- Sits between the camera and the video transmitter of a small quadcopter. It joins them for assembly, then keeps both pressed against their catches.
- Datum: centre of the camera's back; z points to the transmitter.
- Camera back: a flat 6.5 mm square, 1.2 g with its lens.
- Transmitter: a flat face at z 3.6, larger than the camera all round.
- While the pair is pushed in, the camera moves 0.6 mm and the transmitter 0.5 mm toward each other; both must spring back.
- A bump on the lens may push the camera in by 0.9 mm.
- Yearly need: 250.

Both catches need a spring behind them, and a block of sponge gives that without another part to fix. EPDM sponge tape, sticky on both faces, also holds camera and transmitter together, so they can be wired on the bench and fitted as one.

The free thickness is 5 mm. In the 3.6 mm gap that is a squeeze of 28%, enough to keep pressing when parts vary. With both catches passing at once the gap shrinks to 2.5 mm, half the free thickness, which soft sponge can take. A 0.9 mm bump leaves 2.7 mm.

The outline is the 6.5 mm square of the camera's back, so the whole face bonds and nothing overhangs. It is a plain laser cut through the tape with its liners on.

The part in CadQuery (millimetres):

```python
"""Camera pad."""

import cadquery as cq

CAMERA_PAD = 5
CAMERA_CHIP = 6.5

result = cq.Workplane("XY").box(
    CAMERA_CHIP, CAMERA_CHIP, CAMERA_PAD, centered=(True, True, False)
)
```
